The scrubbing deck of a cleaning robot is guided by parallel links, and this part joins two of them to the deck's sheet-metal hood. All positions are from the roller's axis, y aft and z up. The link pivots are 8 mm shoulder screws with M6 threads, at (−53, 92) and (−53, 57). The hood is 1.5 mm stainless 430: its outside climbs at 45° from (−39, 27) to (−19.6, 46.5), then runs level aft, and a water tube lies on the level part from y 2.2 on. If the deck catches on a sill, the drive pushes with 187 N per side, 25 mm below the roller's axis. Everything here gets wet with detergent. 400 a year.

Caught on a sill, the deck tries to turn about the links. 187 N at 99.5 mm below the middle of the pivots, shared over their 35 mm spacing, gives 532 N; with half the direct push the worse pivot sees about 625 N.

In its own plane a plate carries that easily, so the thread decides the thickness. 6.35 mm gives M6 about six turns, and the pivots screw straight into the plate without nuts.

It is laser-cut from the hood's own stainless grade, tapped, and welded on edge. The foot follows both the 45° slope and the level top, so the weld runs round a corner and resists tipping better than a straight seam. It ends at y 0, 2 mm short of the water tube. Above, the plate leans forward to the pivots and keeps at least 10 mm from their centres to its edge.

The part in build123d (millimetres):

```python
"""Deck ear, drawn flat about the roller's axis: x runs aft, y up, and z through the plate's thickness."""

import math
from build123d import *

ON = (Align.CENTER, Align.CENTER, Align.MIN)


def sin(degrees):
    return math.sin(math.radians(degrees))


def cos(degrees):
    return math.cos(math.radians(degrees))


def tan(degrees):
    return math.tan(math.radians(degrees))


THIN = 1.52
HEAVY = 6.35
DECK_LOW = -25  # no steel is lower: it runs 12 above the floor with a new roller, and 3 at the end of the stroke
TRAY_FLOOR, NEST_Y, NEST_Z, NEST_LEAN, LEDGE_Y = DECK_LOW + THIN, 68, 24, 30, 72


def nest(z, inside=0):
    """A point on the shroud's leaning rear wall, or so far inside it."""
    return NEST_Y + (NEST_Z - z) * tan(NEST_LEAN) - inside / cos(NEST_LEAN), z


SHROUD = [(-38, 26), (-19, 45), (19, 45), (40, NEST_Z), nest(NEST_Z), nest(TRAY_FLOOR), (LEDGE_Y, TRAY_FLOOR)]
EAR_Y = -53
EAR_Z = (92, 57)
PIVOT = (8, 6, 6)


def rod(d, z0, z1, spots=((0, 0),), plane=Plane.XY, mode=Mode.ADD):
    """Adds cylinders from z0 to z1 along the plane's normal."""
    with Locations(*[plane.location * Pos(x, y, min(z0, z1)) for x, y in spots]):
        Cylinder(d / 2, abs(z1 - z0), align=ON, mode=mode)


def bore(d, z0, z1, spots=((0, 0),), plane=Plane.XY):
    rod(d, z0, z1, spots, plane, Mode.SUBTRACT)


def outline(*corners):
    """A polygon; a third number at a corner is its radius."""
    with BuildSketch() as sketch:
        area = sum(a[0] * b[1] - a[1] * b[0] for a, b in zip(corners, corners[1:] + corners[:1]))
        Polygon(*[c[:2] for c in (corners if area > 0 else corners[::-1])], align=None)
        for x, y, radius in (c for c in corners if len(c) > 2):
            fillet(sketch.vertices().sort_by_distance((x, y, 0))[0], radius)
    return sketch.sketch


SHROUD_TOP = SHROUD[1][1] + THIN
KNEE = THIN * tan(22.5)

(toe, low), (knee, _), top = *SHROUD[:2], EAR_Z[0] + 11
with BuildPart() as ear:
    extrude(outline((toe - THIN * sin(45), low + THIN * cos(45)), (knee - KNEE, SHROUD_TOP), (0, SHROUD_TOP), (0, SHROUD_TOP + 6),
                    (EAR_Y + 10, top, 10), (EAR_Y - 11, top, 10), (EAR_Y - 11, EAR_Z[1] - 8, 10)), amount=HEAVY)
    bore(PIVOT[2], 0, HEAVY, [(EAR_Y, z) for z in EAR_Z])

result = ear.part
```
